The doctor focuses an ear instrument with this knob, by fingertip, over 16 turns against about 12 N mm. It sits on a 4 mm steel spindle that ends 12 mm outside the rear wall; the last 5.5 mm have a flat, 1.6 mm from the axis. Round the spindle a panel nut, 10 mm across flats, stands 2 mm off the wall, and a threaded nose ends 3 mm off it.

A wave washer, 9 mm outside, lies on that nose. The knob must hold it at 0.6 mm, where it gives 10 N and takes up the spindle's end play. The knob mustn't touch the wall, and should hide the nut as far as it can. A switch bezel begins 13 mm from the axis. It is wiped clean, and 10 are made a year.

At 12 N mm a 14 mm knob needs 12 / 7 = 1.7 N at the fingertips, and it stays 6 mm clear of the bezel. It is turned from black acetal rod, which is light, wipes clean and cuts well. It is 22 mm long, with the outer edge rounded by 2 mm.

The skirt starts 1 mm off the wall. Its recess is 12 mm wide, so it passes over the nut's corners, 11.5 mm across, and hides the nut's outer half. The recess is 2.6 mm deep, which puts its floor 3.6 mm off the wall: 0.6 mm beyond the nose, the washer's working height.

The spindle's bore is 4.05 mm wide and 13 mm deep. The spindle enters by 11 mm, so it never bottoms and the washer alone sets the end play. An M2.5 set screw, 8 mm from the skirt, lands near the middle of the flat. It carries the torque and lets the knob be set against the washer.

CAD program (build123d, mm):

```python
"""Focus knob. Origin at its skirt, which hides the panel nut."""

from build123d import *

T = 3  # cast acrylic sheet
CASE_END = 300
WASHER_GAP = 0.6  # working height of the wave washers
KNOB_D = 14
KNOB_L = 22
KNOB_X = 301
KNOB_R, KNOB_SKIRT, KNOB_BORE, KNOB_BORE_L, KNOB_SCREW_AT, KNOB_SCREW_D = 2, 12, 4.05, 13, 8, 2.5
BARREL_NOSE = 6
KNOB_RECESS = CASE_END - T + BARREL_NOSE + WASHER_GAP - KNOB_X
UP = (Align.CENTER, Align.CENTER, Align.MIN)


def rod(at, way, d, length, mode=Mode.ADD):
    """A cylinder from a point along a direction."""
    with Locations(Plane(origin=at, z_dir=way)):
        Cylinder(d / 2, length, align=UP, mode=mode)


def bore(at, way, d, length, lead_in=0.0):
    """A hole from a point along a direction, with a chamfered mouth."""
    rod(at, way, d, length, Mode.SUBTRACT)
    if lead_in:
        with Locations(Plane(origin=at, z_dir=way)):
            Cone(d / 2 + lead_in, d / 2, lead_in, align=UP, mode=Mode.SUBTRACT)


with BuildPart() as knob:
    Cylinder(KNOB_D / 2, KNOB_L, align=UP)
    fillet(knob.edges().group_by(Axis.Z)[-1], KNOB_R)
    bore((0, 0, 0), (0, 0, 1), KNOB_SKIRT, KNOB_RECESS)
    bore((0, 0, 0), (0, 0, 1), KNOB_BORE, KNOB_BORE_L)
    bore((0, 0, KNOB_SCREW_AT), (1, 0, 0), KNOB_SCREW_D, KNOB_D)  # M2.5

result = knob.part
```
